- Supports the foot of a hi-hat stand's return spring and can be raised to stiffen it.
- Datum: the axis of two steel lifting pins, 4 x 12 mm, that press into this piece from opposite sides. Their outer ends are 17.5 mm from the centre; a sleeve carries them from 15 mm outwards.
- Housing: 22 mm bore in hard-anodised aluminium. The piece slides 14 mm in it when the player adjusts the spring. A bush below comes within 5.4 mm of the datum.
- Spring: 20 mm outside, 16 mm inside, its end 4.5 mm above the datum. It shortens to 55 mm, and the seat at its far end reaches 15 mm into it.
- A 6 mm rod runs through the middle, guided elsewhere, and must not rub.
- Load: 53 N constantly, 107 N at full stroke.
- 400 a year.

The spring never lets go of this piece, so the pins' seats are loaded day and night. Each pin is carried outside the disc and levers on about 5 mm of hole, with some 13 MPa at the edge at rest. Acetal would creep there and the press fit would loosen. Brass C360 holds it, cuts fast and slides well on the anodised bore.

The disc is 21.6 mm across, with 0.4 mm of play in the housing, and 9 mm thick, which leaves 2.5 mm of brass above and below the pins. The cross hole is reamed 0.03 mm under the pins' 4 mm.

A 15 mm pilot reaches 15 mm up into the coil and keeps its end central. At the shortest spring length 25 mm still separates it from the opposite seat. The 7 mm bore leaves 0.5 mm all round the rod.

The part in FreeCAD (millimetres):

```python
"""Lower spring seat."""

import FreeCAD as App
import Part
from FreeCAD import Vector

PRESS = 0.03
PLAY = 0.2
DOWEL_D = 4
ROD_D = 6
BARREL_BORE = 22
LIFTER_T = 9
PILOT_D, PILOT_L = 15, 15  # both seats reach into the spring

d, half = BARREL_BORE - 2 * PLAY, LIFTER_T / 2

dowel_hole = Part.makeCylinder((DOWEL_D - PRESS) / 2, 2 * d, Vector(-d, 0, 0), Vector(1, 0, 0))

body = Part.makeCylinder(d / 2, LIFTER_T, Vector(0, 0, -half))
pilot = Part.makeCylinder(PILOT_D / 2, PILOT_L, Vector(0, 0, half))
top_edges = [e for e in pilot.Edges if e.BoundBox.ZMin > half + PILOT_L - 0.1]
pilot = pilot.makeChamfer(1, top_edges)
rod_hole = Part.makeCylinder((ROD_D + 1) / 2, LIFTER_T + PILOT_L, Vector(0, 0, -half))

result = body.fuse(pilot).cut(rod_hole).cut(dowel_hole)
Part.show(result)
```
